- Purpose: keep a spur gear from creeping off a vertical motor shaft.
- The gear's lower face has a 35 mm bore with a keyway that reaches 21.4 mm from the axis. The face itself is flat out to a radius of 32 mm.
- The shaft ends 9 mm inside that bore, and an M10 cap screw goes up into it.
- Spur teeth give no steady thrust, so a screw pull of 8 kN is enough.
- Below the gear there are 20 mm of room for this piece and the screw's 10 mm head.
- It runs in grease at up to 3,360 rpm. Yearly need: 400.

A standard M10 washer would fall into the 35 mm bore, so this one is made to bridge it. A diameter of 46 mm covers the keyway's corners and bears on a ring of the gear's face all round.

Because the shaft ends 9 mm short, the washer is bent like a plate between screw head and rim. With 8 kN on a lever of 13.5 mm, a thickness of 5 mm gives about 240 MPa as a mean across the diameter, but about 540 MPa at the hole's edge. Plain C45 yields there, at some 305 MPa, and takes a slight set; the whole section gives way only at about 15 kN, so it holds the 8 kN. An M10 screw of class 8.8 at its usual 50 N m would pull about 25 kN and dish the washer into the bore: this one is tightened to 16 N m only, with threadlocker. The thickness of 5 mm also leaves 5 mm free under the screw's head.

The 11 mm hole clears the M10 screw. As a plain round piece, it is turned and parted from bar, with its edges broken by 0.5 mm, and blackened.

The model, in CadQuery:

```python
"""End washer."""

import cadquery as cq

EDGE = 0.5

result = (
    cq.Workplane("XY")
    .circle(46 / 2)
    .circle(11 / 2)
    .extrude(5)
    .edges("%CIRCLE")
    .chamfer(EDGE)
)
```
